Lower housing of the fan unit at a robot vacuum's tail; it slides out rearward with the dust bin. Datum: the floor under the robot's centre, x left, y rearward, z up, mm. Underside at z 11; rear face flush with the 330 body.

- Chassis: bay 135 wide, its walls' tops at z 30 being the rails.
- Top shell: rear opening 148.2 wide, up to z 65.4.
- Bin: open end 129.2 x 50 (z 13 to 63) at y 100, with catch windows 10.6 wide in its top at x ±30, y 90.6 to 94.1. The owner pulls it off by hand. A rubber ring 1.05 thick, inside its mouth, and a 1.5 foam gasket behind its rim seal it to this housing.
- Filter, 102 x 43.4 x 10, in 1.5 foam, centred at z 38. A coarse screen in front of it has its rim, 2.4 thick, in the same foam.
- Fan deck at z 36: 2.9 screws at (±58, 111), (±46, 147.5). Inlet plate at z 52 to 53.8, drawing from above. Lid at z 63.
- Lamp bezel, 94 x 14.6, at (5, 112.3), facing down. On the same y it has a 2.2 screw at x 46.4, a 2.8 peg at x -36.4 and a reflector, 65.6 x 12.6 about x 6.3, that rises to z 20.8.
- Lamp inverter: screws at (-54, 132), (-22, 132), z 19.

The fan blows rearward between z 38 and 52; its motor below needs cooling air. 50,000 a year.

I make this an ABS moulding with two slides, one for the front and one for the rear.

At the front a spigot, 128.7 x 49.5 mm, enters the bin's mouth with 0.25 mm to spare all round. It holds the filter in its foam. Two barbs on top snap into the bin's windows; they are ramped both ways, so a pull frees the bin.

Three ribs keep the filter 4.3 mm off the wall behind it, so all of its area can breathe. The air then rises and passes a wide opening above the inlet plate.

In the rear wall, 20 slots of 2.4 x 12 mm let the fan's air out, ten on each side. Seven shorter slots lower down release the air that has cooled the motor.

Bosses rise from the floor to 36 mm for the fan deck and 19 mm for the inverter. The lamp's bezel lies flush in a recess. Side rails run on the bay's walls, and wings at the rear fill the body's outline.

CAD program (FreeCAD, mm):

```python
"""Fan block base."""

import math
import FreeCAD as App
import Part
from FreeCAD import Vector

WALL = 2
THIN = 1.8  # the spigot's side walls
DRAFT = 0.6
PIN_DRAFT = 0.75
COVE = 1
RIB_COVE = 0.6
SMALL_PILOT = 1.8
SMALL_BOSS = 5
PILOT = 2.35
BOSS = 6
SIDES = (1, -1)  # left, right
BODY_R, HEIGHT = 165, 79
SKIRT_Z = 19
BELLY_Z = 11
FLOOR_T = 3
FLOOR_Z = BELLY_Z + FLOOR_T
BELLY_R = 150
CHASSIS_R = 162.5
BIN_TOP = 65
BLOCK_X = 66.6
BAY_REAR_X = 67.5
RAIL_Z = (30, 33.3)
BLOCK_FRONT, WING_X = 101.3, 73.7
SPIGOT_Y, FILTER_X, FILTER_Y, FILTER_Z = 84.6, 52, (87, 97), (15.3, 60.7)  # the filters' seat
BIN_BARBS, BIN_BARB_Y = (-30, 30), 94
BLOCK_SCREWS = [(s * x, y) for x, y in ((58, 111), (46, 147.5)) for s in SIDES]
FAN_DECK_Z = 36
FAN_PLATE_Z = 52
LAMP, BEZEL, LAMP_WINDOW, LAMP_SCREW_X = (5, 112.3), (94, 14.6), (63, 10), 46.4
LAMP_WINDOW_X = 6.3
INVERTER, INVERTER_Z, INVERTER_PITCH = (-38, 132), 19, 32

ALONG_Z = App.Placement()
ALONG_X = App.Placement(Vector(), App.Rotation(Vector(1, 1, 1), 120))  # outlines of (y, z) that rise with x
ALONG_Y = App.Placement(Vector(), App.Rotation(Vector(1, 0, 0), 90))  # outlines of (x, z) that rise with -y


def shape(corners, z=0, on=ALONG_Z):
    """A polygon's wire; a third number rounds that corner."""
    points = [Vector(c[0], c[1], z) for c in corners]
    rounds = []
    for i, corner in enumerate(corners):
        p = points[i]
        radius = corner[2] if len(corner) > 2 else 0
        if radius:
            a = (points[i - 1] - p).normalize()
            b = (points[(i + 1) % len(points)] - p).normalize()
            half = a.getAngle(b) / 2
            reach = radius / math.tan(half)
            middle = p + (a + b).normalize() * (radius / math.sin(half) - radius)
            rounds.append([on.multVec(v) for v in (p + a * reach, middle, p + b * reach)])
        else:
            rounds.append([on.multVec(p)])
    edges = []
    for i, points_here in enumerate(rounds):
        before, start = rounds[i - 1][-1], points_here[0]
        if before.distanceToPoint(start) > 1e-6:
            edges.append(Part.LineSegment(before, start).toShape())
        if len(points_here) == 3:
            edges.append(Part.Arc(*points_here).toShape())
    return Part.Wire(edges)


def rect(x0, x1, y0, y1, radius=0):
    return [(x0, y0, radius), (x1, y0, radius), (x1, y1, radius), (x0, y1, radius)]


def centred(at, length, width, radius=0):
    return rect(at[0] - length / 2, at[0] + length / 2, at[1] - width / 2, at[1] + width / 2, radius)


def stadium(at, length, width):
    return centred(at, length, width, width / 2)


def shrunk(corners, by):
    """A rectangle with its sides moved inward, or outward if by is negative."""
    cx = sum(c[0] for c in corners) / 4
    cy = sum(c[1] for c in corners) / 4
    return [(x - by * math.copysign(1, x - cx), y - by * math.copysign(1, y - cy), r - by if r else 0) for x, y, r in corners]


def drafted(corners, z0, z1, draft=DRAFT, on=ALONG_Z):
    """A solid that has the outline at z0 and narrows toward z1 (or spreads, with a negative draft)."""
    if not draft:
        return Part.Face(shape(corners, z0, on)).extrude(on.Rotation.multVec(Vector(0, 0, z1 - z0)))
    by = abs(z1 - z0) * math.tan(math.radians(draft))
    return Part.makeLoft([shape(corners, z0, on), shape(shrunk(corners, by), z1, on)], True, True)


def discs(places, d, z0, z1, draft=DRAFT):
    """Round pins that have the diameter d at z0 and narrow toward z1."""
    height, way = abs(z1 - z0), Vector(0, 0, math.copysign(1, z1 - z0))
    end = d / 2 - height * math.tan(math.radians(draft))
    return [Part.makeCone(d / 2, end, height, Vector(x, y, z0), way) for x, y in places]


def cored(places, d, mouth, end):
    """Holes on tapered pins, which have the diameter d 4 mm inside the mouth."""
    return discs(places, d + 0.1, mouth, end, PIN_DRAFT)


def spun(*corners, start=50, arc=80):
    """The solid that a profile of (radius, z) sweeps about z."""
    on = App.Placement(Vector(), App.Rotation(Vector(0, 0, 1), start)) * ALONG_Y
    return Part.Face(shape(corners, 0, on)).revolve(Vector(0, 0, 0), Vector(0, 0, 1), arc)


def ruled(*stations):
    """A loft with straight sides through (outline, z) stations."""
    return Part.makeLoft([shape(corners, z) for corners, z in stations], True, True)


SPIGOT_X, SPIGOT_Z = BLOCK_X - WALL - 0.25, (BELLY_Z + WALL + 0.25, BIN_TOP - WALL - 0.25)
BLOCK_FLOOR, LID_Z = BELLY_Z + WALL, BIN_TOP - WALL


def filter_plan(inset, radius=0):
    return rect(inset - FILTER_X, FILTER_X - inset, FILTER_Z[0] + inset, FILTER_Z[1] - inset, radius)


SEAL_STEP = 0.65
SEAL_L = 3


def spigot_nose(more=0):
    step = SEAL_STEP - more
    return rect(-SPIGOT_X + step, SPIGOT_X - step, SPIGOT_Z[0] + step, SPIGOT_Z[1] - step, 0.5 + more)


INVERTER_SCREWS = [(INVERTER[0] + e * INVERTER_PITCH / 2, INVERTER[1]) for e in SIDES]
LAMP_SCREW, LAMP_PEG = (LAMP_SCREW_X, LAMP[1]), (2 * LAMP[0] - LAMP_SCREW_X, LAMP[1])
BEZEL_TOP, LAMP_SEAT, REFLECTOR_TOP = BELLY_Z + 1.4, BELLY_Z + 3.4, 20.8
EXHAUST = [rect(s * x - 1.2, s * x + 1.2, FAN_DECK_Z + 3, FAN_PLATE_Z - 1) for s in SIDES for x in range(22, 59, 4)]
VENT_Z = (24, 30)
VENTS = [rect(x - 1.2, x + 1.2, *VENT_Z) for x in range(-12, 13, 4)]  # air bled through the fan deck cools motor and inverter and leaves here

room = spun((0, BLOCK_FLOOR), (BELLY_R - 0.6, BLOCK_FLOOR), (162.05, SKIRT_Z + WALL), (162.6, BIN_TOP + 1), (0, BIN_TOP + 1))
room = room.common(drafted(rect(-BLOCK_X + 2.2, BLOCK_X - 2.2, BLOCK_FRONT + 2.3, 170), BELLY_Z, HEIGHT, -0.5)).removeSplitter()
room = room.makeFillet(COVE, [e for e in room.Edges if e.CenterOfMass.z < BIN_TOP])
room = room.cut(discs(BLOCK_SCREWS, BOSS, FAN_DECK_Z, BELLY_Z, -DRAFT))
room = room.cut(discs(INVERTER_SCREWS, SMALL_BOSS, INVERTER_Z, BELLY_Z, -DRAFT))
room = room.cut(discs([LAMP_SCREW], SMALL_BOSS, LAMP_SEAT + 6.5, BELLY_Z, -DRAFT))
room = room.cut([drafted(centred(at, length, 17.6), LAMP_SEAT + 0.2, BELLY_Z, 0) for at, length in ((LAMP_SCREW, 12.4), (LAMP_PEG, 14.4))])
room = room.cut(drafted(centred(LAMP_SCREW, 11, 11), LAMP_SEAT + WALL, BELLY_Z, 0)).removeSplitter()

wings = spun((162.8, SKIRT_Z), (BODY_R, SKIRT_Z), (BODY_R - 0.43, BIN_TOP), (163.2, BIN_TOP))
wings = wings.common(drafted(rect(-WING_X, WING_X, 130, 175), SKIRT_Z - 1, HEIGHT))

base = spun((0, BELLY_Z), (BELLY_R, BELLY_Z, 12), (CHASSIS_R, SKIRT_Z), (163.5, SKIRT_Z), (163.5, LID_Z), (0, LID_Z))
base = base.common(ruled(*[(rect(-BLOCK_X - more, BLOCK_X + more, 90, 175), z) for more, z in ((0, BELLY_Z - 1), (0.2, RAIL_Z[0] + 1.5), (-0.15, BIN_TOP))]))
base = base.cut(drafted(rect(-80, 80, 80, BLOCK_FRONT), 0, HEIGHT, 0)).removeSplitter()
base = base.fuse(wings).removeSplitter()
base = base.fuse([drafted(rect(s * (BLOCK_X - 1), s * (BAY_REAR_X + 2.2), BLOCK_FRONT + 3, 138), RAIL_Z[0], RAIL_Z[1] - 0.3, 0) for s in SIDES]).removeSplitter()  # rails
base = base.cut(room).removeSplitter()

# the spigot that carries the filters and goes into the bin
base = base.fuse(drafted(rect(-SPIGOT_X, SPIGOT_X, *SPIGOT_Z, 1), -BLOCK_FRONT, -SPIGOT_Y - SEAL_L, DRAFT, ALONG_Y)).removeSplitter()
base = base.fuse(drafted(spigot_nose(), -SPIGOT_Y - SEAL_L, -SPIGOT_Y, 0, ALONG_Y)).removeSplitter()
seats = []
for plan in [filter_plan(-0.1, 1.5), *[rect(s * (FILTER_X + 1.7), s * (SPIGOT_X - THIN), FILTER_Z[0], FILTER_Z[1], 1.5) for s in SIDES]]:
    seat = drafted(plan, -SPIGOT_Y, -BLOCK_FRONT, 0.5, ALONG_Y)
    seats.append(seat.makeFillet(COVE, [e for e in seat.Edges if abs(e.CenterOfMass.y - BLOCK_FRONT) < 0.1]))
base = base.cut(seats).removeSplitter()

RIBS = (-40, 0, 40)
base = base.fuse([drafted(rect(x - 0.7, x + 0.7, FILTER_Z[0] - 1, FAN_PLATE_Z), -BLOCK_FRONT - 1, -FILTER_Y[1], DRAFT, ALONG_Y) for x in RIBS]).removeSplitter()


def at_rib_foot(edge):
    """Whether a rib meets the seat's floor or wall in this edge."""
    c = edge.CenterOfMass
    return (
        any(abs(c.x - x) < 1 for x in RIBS)
        and FILTER_Y[1] + 0.1 < c.y < BLOCK_FRONT + 0.1
        and FILTER_Z[0] - 1 < c.z < FAN_PLATE_Z + 0.1
        and (c.z < FAN_PLATE_Z - 1 or c.y > BLOCK_FRONT - 0.1)
    )


base = base.makeFillet(RIB_COVE, [e for e in base.Edges if at_rib_foot(e)])
base = base.cut(drafted(rect(-FILTER_X + 2, FILTER_X - 2, FAN_PLATE_Z + WALL, FILTER_Z[1] - 0.3, 1), -BLOCK_FRONT - 3, -BLOCK_FRONT + 2, 0, ALONG_Y))
for x in BIN_BARBS:  # ramped both ways: the bin is pulled off to empty it
    barb = [(BIN_BARB_Y + 0.6, SPIGOT_Z[1] - 0.5), (BIN_BARB_Y - 0.55, SPIGOT_Z[1] + 0.85), (BIN_BARB_Y - 1.1, SPIGOT_Z[1] + 0.85), (BIN_BARB_Y - 3.8, SPIGOT_Z[1] - 0.5)]
    base = base.fuse(drafted(barb, x - 5, x + 5, 0, ALONG_X))
base = base.removeSplitter()
base = base.cut([drafted(slot, -170, -149, 0, ALONG_Y) for slot in EXHAUST + VENTS])

# the lamp's opening
base = base.cut(drafted(stadium(LAMP, BEZEL[0] + 0.4, BEZEL[1] + 0.4), BELLY_Z - 1, BEZEL_TOP, 0))
base = base.cut(drafted(centred((LAMP_WINDOW_X, LAMP[1]), LAMP_WINDOW[0] + 3.4, BEZEL[1] + 0.4), BELLY_Z, REFLECTOR_TOP, 0))
base = base.cut(Part.makeCylinder(7.8 / 2, LAMP_SEAT - BELLY_Z, Vector(*LAMP_SCREW, BELLY_Z)))
base = base.cut(Part.makeCylinder(3 / 2, REFLECTOR_TOP - BELLY_Z, Vector(*LAMP_PEG, BELLY_Z)))
base = base.cut(cored([LAMP_SCREW], SMALL_PILOT, LAMP_SEAT, LAMP_SEAT + 6.5))
base = base.cut(cored(INVERTER_SCREWS, SMALL_PILOT, INVERTER_Z, BLOCK_FLOOR))
base = base.cut(cored(BLOCK_SCREWS, PILOT, FAN_DECK_Z, FLOOR_Z + 3))

result = base.removeSplitter()
Part.show(result)
```
